All cables from cabinet and welding source plug into the back of a welding robot's base. This part closes the opening there and holds the three sockets. Heights are from the base's underside, widths from its middle.

- Clear opening over the full width: height 20 to 76 mm, width ±102 mm. On one side it rises to 100 mm.
- Six M5 threads in the casting, at heights 13 and 107 mm and widths 0 and ±108 mm. A foam gasket lies between.
- Sockets: power M36, flange 46 mm; welding M36, flange 48 mm; encoder M32, flange 42 mm. Their locknuts sit inside and measure 47, 47 and 42 mm across corners.
- Gloved fingers must get round every plug, and the power socket must not fit the encoder socket's place.
- People trip over the cables; dust and spatter fly.
- 400 a year.

The nuts decide where the sockets go. The opening is 56 mm high over its full width and the largest nut is 47 mm across, so all three sockets sit at mid-height, 48 mm up, with 4 mm above and below. A pitch of 72 mm leaves at least 25 mm between the flanges for fingers and keeps the outer nuts 6 mm inside the opening.

The plate is flat DC01 sheet, 3.04 mm thick, 236 × 108 mm. Flat sheet from the laser needs no tool, and every hole comes out in the same cut. The outline reaches 7 mm beyond the lines of screws at top and bottom and 10 mm at the ends, so the gasket is covered all round.

Socket holes are 0.5 mm over the thread: 36.5 mm twice and 32.5 mm once. The M36 socket can't enter the encoder's hole. After cutting, the plate is deburred, its earth stud is welded on, and it is painted.

The screws alone are no sure earth: the plate lies on foam, and they join it to the casting through paint. The power socket carries 200 V, so a loose core could make the plate live. An M5 weld stud, 12 mm long, therefore stands on the inside, 48 mm up and 36 mm from the middle, between the power and welding sockets. That leaves 10 mm from the stud to the locknut on each side, enough for a cable lug. The cable's designer is asked for a 4 mm² lead from the stud to the earth core of the power cable. The stud, its foot and the rings under the power and encoder locknuts stay free of paint.

The part in build123d (millimetres):

```python
"""Connector plate, lying flat: x is the height from the base's underside, y the width from its middle, and z points out of the base."""

import math
from collections import namedtuple
from build123d import *

Holes = namedtuple("Holes", "name side level points d depth kind place sink", defaults=("drill", Location(), 0))
Frame = namedtuple("Frame", "size flange spigot pilot circle count screw shaft shaft_length plug_reach")
Screws = namedtuple("Screws", "side level points size length grip head", defaults=("ISO4762",))  # level: the tapped face
PITCH = {3: 0.5, 4: 0.7, 5: 0.8, 6: 1, 8: 1.25, 10: 1.5, 12: 1.75, 16: 2}
FINE_PITCH = 1.5
CLEARANCE = {3: 3.4, 4: 4.5, 5: 5.5, 6: 6.6, 8: 9, 10: 11, 12: 13.5, 16: 18}
WASHERS = {5: (5.3, 10, 1), 6: (6.4, 12, 1.6), 10: (10.5, 20, 2), 12: (13, 24, 2.5), 16: (17, 30, 3)}  # ISO 7089, 300 HV
DRILL_ANGLE, LONG_DRILL_ANGLE = 140, 118
DOWEL_GRIP = 0.02
PLANES = {"X": Plane.YZ, "Y": Plane.ZX, "Z": Plane.XY}
CENTRE = (0, 0)


def polar(r, angle, at=CENTRE):
    return at[0] + r * math.cos(math.radians(angle)), at[1] + r * math.sin(math.radians(angle))


def circle_of(count, d, start=0, at=CENTRE):
    return [polar(d / 2, start + 360 * k / count, at) for k in range(count)]


def grid(us, vs):
    return [(u, v) for u in us for v in vs]


def disc(d, at=CENTRE):
    return [(*at, d / 2)]


def oblong(u0, u1, v0, v1, r):
    return [(u0 + r, v0 + r, r), (u1 - r, v0 + r, r), (u1 - r, v1 - r, r), (u0 + r, v1 - r, r)]


def grown(outline, by):
    return [(u, v, r + by) for u, v, r in outline]


def slot(at, d, travel, angle):
    return [(*polar(way * travel / 2, angle, at), d / 2) for way in (-1, 1)]


def sign(side):
    return -1 if side[0] == "-" else 1


def spot(axis, level, at=CENTRE):
    return PLANES[axis[-1]].from_local_coords((*at, level))


def on(side, level=0, at=CENTRE, turn=0):
    """The place on a face that looks to that side, with z pointing out of it."""
    plane = PLANES[side[-1]]
    return Plane(spot(side, level, at), plane.x_dir, plane.z_dir * sign(side)).location * Rot(0, 0, turn)


def reamed(name, side, level, points, d, depth):
    return Holes(name, side, level, points, d - DOWEL_GRIP, depth, "ream")


def passing(name, s):
    return Holes(name, s.side, s.level + sign(s.side) * s.grip, s.points, CLEARANCE[s.size], s.grip + 1)


ELBOW_OFFSET = 220
FOREARM = 1040
J4_AT = (0, ELBOW_OFFSET)
J5_AT = (0, -FOREARM)
EDGE_BREAK = 0.4  # on the cut edges that a hand meets
THIN = 1.9
SHEET = 3.04
PLATE = 4.76
THICK_PLATE = 6.35
GASKET, GASKET_GAP = 1.5, 1  # closed-cell foam under each cover of an electrical room: as cut, and as fitted
MIDDLE = Frame(60, 6, 50, 3, 70, 4, 5, 14, 30, 41)
J6_PLUG_PITCH = 12
FOOT_SIDE = 344
ANCHOR_SQUARE = 284
FOOT_THICK, ANCHOR_HEAD = 15.88, 33.6  # ISO 10642 M16
TOP_THICK = 17.5  # faced after welding
ANCHORS = grid(*[(-ANCHOR_SQUARE / 2, ANCHOR_SQUARE / 2)] * 2)  # the cell's floor frame and its four countersunk screws are left off
VENT_D = 60
BASE_PLATE = 28
BASE_SQUARE = 300
BOX_BACK = 322
BOX_TOP = 120
BASE_BOLTS = Screws("+Z", 0, grid(*[(-BASE_SQUARE / 2, BASE_SQUARE / 2)] * 2), 16, 50, BASE_PLATE + WASHERS[16][2], "ISO4017")
PEDESTAL_DOWEL_D = 12
PEDESTAL_DOWEL_ANGLE = 35
PEDESTAL_DOWELS = circle_of(2, 380, PEDESTAL_DOWEL_ANGLE)
PANEL_OUTLINE, PANEL_MOUTH = oblong(6, 114, -118, 118, 8), oblong(20, 100, -102, 102, 10)
PANEL_SCREWS = Screws("+Y", BOX_BACK, grid((13, 107), (-108, 0, 108)), 5, 12, GASKET_GAP + SHEET)
SOCKETS = {"power": (48, -72), "encoder": (48, 72), "welding": (48, 0)}
SOCKET_THREAD = 36
ENCODER_THREAD = 32
EARTH_STUD_AT, EARTH_STUD_D, EARTH_STUD_LENGTH = (48, -36), 5, 12  # M5 weld stud; it and the rings under the power and encoder locknuts stay free of paint
POCKET_OUTLINE = oblong(36, 110, 206, 302, 10)
BATTERY_LID_OUTLINE = grown(POCKET_OUTLINE, 11)
BATTERY_LID_SCREWS = Screws("+Z", BOX_TOP, grid((30, 116), (220, 288)), 4, 10, GASKET_GAP + THIN, "ISO7380")
TOWER_TOP = 360
TOWER_MOUTH = oblong(2, 166, -42, 98, 12)
TURRET_LID_OUTLINE = oblong(-10, 178, -54, 109, 22)
TURRET_LID_SCREWS = Screws("+Z", TOWER_TOP, grid((18, 84, 150), (-48, 104)), 4, 10, GASKET_GAP + THIN, "ISO7380")
SIDE_BOX_OUTLINE, SIDE_BOX_FACE = oblong(200, 326, -96, 96, 24), 262
SIDE_BOX_MOUTH = grown(SIDE_BOX_OUTLINE, -14)
SIDE_COVER_SCREWS = Screws("+Y", SIDE_BOX_FACE, grid((207, 319), (-66, 0, 66)), 4, 10, GASKET_GAP + SHEET, "ISO7380")
WELDING_D = 18
SOCKET_AT, WELDING_GLAND_AT = (263, -30), (263, 30)
SOCKET_SCREWS = Screws("+Z", 0, grid((-19, 19), (-19, 19)), 4, 8, 4)
GLANDS = {16: (16, -28), 20: (17, -1)}  # by thread: J2's encoder and power cables
BARREL_BACK = -30
J4_MOTOR_AT = (61, 174)
J4_BELT_ANGLE = math.degrees(math.atan2(J4_MOTOR_AT[1] - ELBOW_OFFSET, J4_MOTOR_AT[0]))
REAR_OUTLINE = [(*J4_AT, 94), (*J4_MOTOR_AT, 40)]
REAR_FACE = BARREL_BACK + THICK_PLATE
REAR_SCREWS = Screws("+X", BARREL_BACK, [polar(85, a, J4_AT) for a in (30, 90, 150, 200, 250)], 5, 16, THICK_PLATE)
J4_MOTOR_SEAT, J4_TRAVEL, J4_SLACK = REAR_FACE + THICK_PLATE, 7, 2  # the slide goes 5.5 in and 1.5 out
J4_MOTOR_SCREWS = Screws("+X", J4_MOTOR_SEAT, circle_of(4, MIDDLE.circle, J4_BELT_ANGLE + 45, J4_MOTOR_AT), 5, 12, MIDDLE.flange)
SLIDE_SCREWS = Screws("+X", REAR_FACE, circle_of(2, 78, J4_BELT_ANGLE + 90, J4_MOTOR_AT), 5, 12, THICK_PLATE)
HATCH_ANGLES = [J4_BELT_ANGLE + angle for angle in (66, 150, 210, 294)]  # the belt is fitted, and its tension felt, through this opening
HATCH = [(*polar(52, angle, J4_AT), 10) for angle in HATCH_ANGLES]
HATCH_SCREWS = Screws("+X", REAR_FACE, [polar(70, angle, J4_AT) for angle in HATCH_ANGLES], 4, 8, SHEET, "ISO7380")
LIMITER = (4.3, 6, 4)  # a steel sleeve round each screw that clamps plastic
SLEEVE_D = 50
SLEEVE_COLLAR = LIMITER[2]
SLEEVE_SCREWS = Screws("+X", REAR_FACE + SHEET, circle_of(3, 61, 30, J4_AT), 4, 10, SLEEVE_COLLAR, "ISO7380")
J3_STOP_AT = (54, -130)
JUNCTION_FRONT = -235
JUNCTION_RIM = 106
HARNESS_AT = (88, -174)
WELDING_AT = (117, -209)
JUNCTION_PLATE_SCREWS = Screws("+Y", JUNCTION_RIM, [(144, -137), (83, -137), (88, JUNCTION_FRONT + 8), (144, JUNCTION_FRONT + 8)], 4, 12, GASKET_GAP + SHEET, "ISO7380")
JUNCTION_CORNERS = [(*at, 8) for at in JUNCTION_PLATE_SCREWS.points]
JUNCTION_PLATE = [*JUNCTION_CORNERS[:2], (*J3_STOP_AT, -21.5), (*HARNESS_AT, 31), *JUNCTION_CORNERS[2:]]
JUNCTION_MOUTH = [(141, -152, 6), (100, -150, 6), (*HARNESS_AT, 26), (*WELDING_AT, 21), (141, -212, 6)]
WELDING_THREAD = 25
PASSAGE_BACK = oblong(34, 98, 108, 133, 7)
GROMMET_THICK = 4
LANES = {"welding": (WELDING_D, 86.5, 121), "J3 power": (8, 70.5, 114.5), "J3 encoder": (5, 60, 114.5), "feeder": (8, 49, 114.5),
         "J4": (8, 70.5, 125.5), "J5": (8, 60.5, 125.5), "J6 power": (5, 52, 125.5), "J6 encoder": (5, 45, 125.5), "shock sensor": (3.5, 38.5, 125.5)}  # diameter, y, z in the grommet
MEMBER_OUTLINE = [(*J5_AT, 54), (40, -678, 30), (-76, -678, 30), (-76, -736, 30), (-130, -830, -60)]
MEMBER_RIM = 104
MEMBER_WALL = 10
J5_MOTOR_AT = (-58, -710)
J5_MOTOR_SEAT = 86
J5_PLATE_SCREWS = Screws("+Y", J5_MOTOR_SEAT, [(-68, -751), (-36, -669)], 4, 12, PLATE, "ISO7380")
J5_MOTOR_SCREWS = Screws("-Y", J5_MOTOR_SEAT, circle_of(4, MIDDLE.circle, 45, J5_MOTOR_AT), 5, 10, MIDDLE.flange)
J5_PLATE_OUTLINE = [(*at, 7) for at in (J5_MOTOR_SCREWS.points[0], J5_PLATE_SCREWS.points[1], *J5_MOTOR_SCREWS.points[1:3], J5_PLATE_SCREWS.points[0], J5_MOTOR_SCREWS.points[3])]
LEAD_WAY_D, LEAD_WAY_AT, LEAD_WAY_LANES = 28, (-2, -690), {"J5": (-2, -685), "J6 power": (-9, -694), "J6 encoder": (5, -694)}  # into the belt room
BELT_COVER_FLANGE = 5
BELT_COVER_SCREWS = Screws("+Y", MEMBER_RIM, [(0, -1089), (49.5, -1030), (57, -860), (64.5, -690), (-24, -653), (-101, -707), (-63, -850), (-50, -1030)], 4, 12, GASKET_GAP + BELT_COVER_FLANGE)
CHEEK_IN = 30
CHEEK_POCKET = [(0, 0, 38), (-80, 0, 28)]
WRIST_COVER_OUTLINE = [(0, 0, 51), (-80, 0, 40)]
WRIST_COVER_SCREWS = Screws("-Y", CHEEK_IN, [(45, 0), (-25, 42), (-25, -42), (-96, 30), (-96, -30)], 3, 10, GASKET_GAP + THIN, "ISO7380")
GEARCASE_TOP = -138
CAP_LEAD_AT = 72
J6_PLUG_Z, J6_LEAD_D = GEARCASE_TOP + CAP_LEAD_AT, LANES["J6 power"][0]
LEAD_NOTCH = 22
NOTCH_DEPTH = 12
CHEEK_LEAD_Y = 37


def tangents(outline):
    """The straight from each corner of an outline to the next."""
    lines = []
    for (u0, v0, r0), (u1, v1, r1) in zip(outline, outline[1:] + outline[:1]):
        normal = math.degrees(math.atan2(v1 - v0, u1 - u0) - math.acos((r0 - r1) / math.hypot(u1 - u0, v1 - v0)))
        lines.append((polar(r0, normal, (u0, v0)), polar(r1, normal, (u1, v1)), normal))
    return lines


def figure(outline):
    with BuildSketch(mode=Mode.PRIVATE) as sketch:
        if len(outline) == 1:
            with Locations(outline[0][:2]):
                Circle(outline[0][2])
        else:
            lines = tangents(outline)
            with BuildLine():
                for (start, end, normal), following in zip(lines, lines[1:] + lines[:1]):
                    Line(start, end)
                    if math.dist(end, following[0]) > 1e-6:
                        TangentArc(end, following[0], tangent=polar(1, normal + 90))
            make_face()
    return sketch.face()


def revolved(profile):
    """A solid about z from points (radius, z) or (radius, z, fillet)."""
    with BuildPart(mode=Mode.PRIVATE) as part:
        with BuildSketch(Plane.XZ) as sketch:
            Polygon(*[p[:2] for p in profile], align=None)
            for r, z, radius in (p for p in profile if len(p) == 3):
                fillet(sketch.vertices().sort_by_distance((r, z, 0))[0], radius)
        revolve(axis=Axis.Z)
    return part.part


def drill_angle(kind):
    return {"flat": 180, "long": LONG_DRILL_ANGLE}.get(kind, DRILL_ANGLE)


def drill_point(d, kind="drill"):
    return d / 2 * math.tan(math.radians(90 - drill_angle(kind) / 2))


def thread_pitch(holes):
    return FINE_PITCH if holes.kind == "fine" else PITCH[holes.d]


def pilot(holes):
    """Diameter and depth of the drilled hole."""
    if holes.kind in ("tap", "fine"):
        return round(holes.d - thread_pitch(holes) + 0.01, 1), holes.depth + 2 * thread_pitch(holes)
    return (round(holes.d - 0.2, 1), holes.depth + 1.5) if holes.kind == "ream" else (holes.d, holes.depth)


def drilled(*patterns):
    for holes in patterns:
        d, depth = pilot(holes)
        step = [(holes.d / 2, -holes.depth), (d / 2, -holes.depth)] if d != holes.d else []
        mouth = [(holes.sink / 2, 0), (holes.d / 2, (holes.d - holes.sink) / 2)] if holes.sink else [(holes.d / 2, 0)]
        tool = revolved([(0, 0), *mouth, *step, (d / 2, -depth), (0, -depth - drill_point(d, holes.kind))])
        add([tool.moved(holes.place * on(holes.side, holes.level, at)) for at in holes.points], mode=Mode.SUBTRACT)


def about(screws, at, side, level):
    """The same screw pattern, seen from a piece that has its own origin at that place."""
    return screws._replace(side=side, level=level, points=[(u - at[0], v - at[1]) for u, v in screws.points])


def screw_holes(screws):
    return [disc(CLEARANCE[screws.size], at) for at in screws.points]


BELT_ROOM = grown(MEMBER_OUTLINE, -MEMBER_WALL)
SLIDE_SLOTS = [slot(polar(J4_SLACK, J4_BELT_ANGLE, at), 5.6, J4_TRAVEL, J4_BELT_ANGLE) for at in SLIDE_SCREWS.points]
SLIDE_CORNERS = [(*at, 7) for at in J4_MOTOR_SCREWS.points]
SLIDE_OUTLINE = [SLIDE_CORNERS[0], *grown(SLIDE_SLOTS[0], 6)[::-1], *SLIDE_CORNERS[1:3], *grown(SLIDE_SLOTS[1], 6), SLIDE_CORNERS[3]]
FLATS = {
    "pedestal_foot": (oblong(*[-FOOT_SIDE / 2, FOOT_SIDE / 2] * 2, 6), FOOT_THICK, [disc(VENT_D)]),
    "pedestal_top": (oblong(*[-FOOT_SIDE / 2, FOOT_SIDE / 2] * 2, 22), TOP_THICK, []),
    "connector_plate": (PANEL_OUTLINE, SHEET, screw_holes(PANEL_SCREWS) + [disc((ENCODER_THREAD if name == "encoder" else SOCKET_THREAD) + 0.5, at) for name, at in SOCKETS.items()]),
    "battery_lid": (BATTERY_LID_OUTLINE, THIN, screw_holes(BATTERY_LID_SCREWS)),
    "turret_lid": (TURRET_LID_OUTLINE, THIN, screw_holes(TURRET_LID_SCREWS) + [disc(size + 0.4, at) for size, at in GLANDS.items()]),
    "side_cover": (SIDE_BOX_OUTLINE, SHEET, screw_holes(SIDE_COVER_SCREWS) + [disc(SOCKET_THREAD + 0.5, SOCKET_AT), disc(WELDING_THREAD + 0.5, WELDING_GLAND_AT)]),
    "wrist_cover": (WRIST_COVER_OUTLINE, THIN, screw_holes(WRIST_COVER_SCREWS)),
    "rear_plate": (REAR_OUTLINE, THICK_PLATE, [HATCH, slot(polar(-J4_SLACK, J4_BELT_ANGLE, J4_MOTOR_AT), 53, J4_TRAVEL, J4_BELT_ANGLE)]),
    "belt_hatch": ([(*at, 8) for at in HATCH_SCREWS.points], SHEET, [disc(SLEEVE_D + 0.4, J4_AT), *screw_holes(HATCH_SCREWS)]),
    "motor_slide": (SLIDE_OUTLINE, THICK_PLATE, [disc(MIDDLE.spigot + 0.4, J4_MOTOR_AT), *SLIDE_SLOTS]),
    "motor_plate": (J5_PLATE_OUTLINE, PLATE, [disc(MIDDLE.spigot + 0.4, J5_MOTOR_AT), *[slot(at, 4.8, 2, 90) for at in J5_PLATE_SCREWS.points]]),
    "junction_plate": (JUNCTION_PLATE, SHEET, screw_holes(JUNCTION_PLATE_SCREWS) + [disc(SOCKET_THREAD + 0.5, HARNESS_AT), disc(WELDING_THREAD + 0.5, WELDING_AT)]),
    "cable_grommet": (PASSAGE_BACK, GROMMET_THICK, [disc(d, at) for d, *at in LANES.values()]),
    "carrier_grommet": (disc(LEAD_WAY_D, LEAD_WAY_AT), GROMMET_THICK, [disc(LANES[name][0], at) for name, at in LEAD_WAY_LANES.items()]),
    "cheek_grommet": (oblong(CHEEK_IN, NOTCH_DEPTH + CHEEK_IN, J6_PLUG_Z - LEAD_NOTCH / 2, J6_PLUG_Z + LEAD_NOTCH / 2, 0.5), GROMMET_THICK,
                      [disc(J6_LEAD_D, at) for at in circle_of(2, J6_PLUG_PITCH, 90, (CHEEK_LEAD_Y, J6_PLUG_Z))]),
    **{name: (outline, GASKET, [mouth, *screw_holes(screws)]) for name, outline, mouth, screws in (
        ("connector_gasket", PANEL_OUTLINE, PANEL_MOUTH, PANEL_SCREWS), ("battery_gasket", BATTERY_LID_OUTLINE, POCKET_OUTLINE, BATTERY_LID_SCREWS),
        ("turret_gasket", TURRET_LID_OUTLINE, TOWER_MOUTH, TURRET_LID_SCREWS), ("side_gasket", SIDE_BOX_OUTLINE, SIDE_BOX_MOUTH, SIDE_COVER_SCREWS),
        ("junction_gasket", JUNCTION_PLATE, JUNCTION_MOUTH, JUNCTION_PLATE_SCREWS), ("belt_gasket", MEMBER_OUTLINE, BELT_ROOM, BELT_COVER_SCREWS),
        ("wrist_gasket", WRIST_COVER_OUTLINE, CHEEK_POCKET, WRIST_COVER_SCREWS))}}
FLAT_HOLES = {
    "pedestal_foot": [Holes("anchors", "+Z", FOOT_THICK, ANCHORS, CLEARANCE[16], FOOT_THICK + 1, sink=ANCHOR_HEAD)],
    "pedestal_top": [Holes("base", "+Z", TOP_THICK, BASE_BOLTS.points, 16, TOP_THICK + 5, "tap"), reamed("dowels", "+Z", TOP_THICK, PEDESTAL_DOWELS, PEDESTAL_DOWEL_D, TOP_THICK + 1)],
    "side_cover": [Holes("harness socket", "+Z", SHEET, SOCKET_SCREWS.points, 4, 6, "tap", Pos(*SOCKET_AT))],
    "rear_plate": [Holes("hatch", "+Z", THICK_PLATE, HATCH_SCREWS.points, 4, 9, "tap"), Holes("slide", "+Z", THICK_PLATE, SLIDE_SCREWS.points, 5, 9, "tap"), passing("screws", about(REAR_SCREWS, CENTRE, "+Z", 0))],
    "belt_hatch": [Holes("sleeve", "+Z", SHEET, SLEEVE_SCREWS.points, 4, 6, "tap")],
    "motor_slide": [Holes("motor", "+Z", THICK_PLATE, J4_MOTOR_SCREWS.points, 5, 9, "tap")],
    "motor_plate": [Holes("motor", "+Z", PLATE, J5_MOTOR_SCREWS.points, 5, 7, "tap")]}
name = "connector_plate"
broken = ()

outline, thickness, openings = FLATS[name]
with BuildPart() as part:
    with BuildSketch():
        add(figure(outline))
        for opening in openings:
            add(figure(opening), mode=Mode.SUBTRACT)
    extrude(amount=thickness)
    for level in broken:
        chamfer(part.faces().filter_by_position(Axis.Z, level - 0.1, level + 0.1)[0].outer_wire().edges(), EDGE_BREAK)
    drilled(*FLAT_HOLES.get(name, []))
    with BuildSketch():
        add(figure(disc(EARTH_STUD_D, EARTH_STUD_AT)))
    extrude(amount=-EARTH_STUD_LENGTH)  # the earth stud, into the base

result = part.part
```
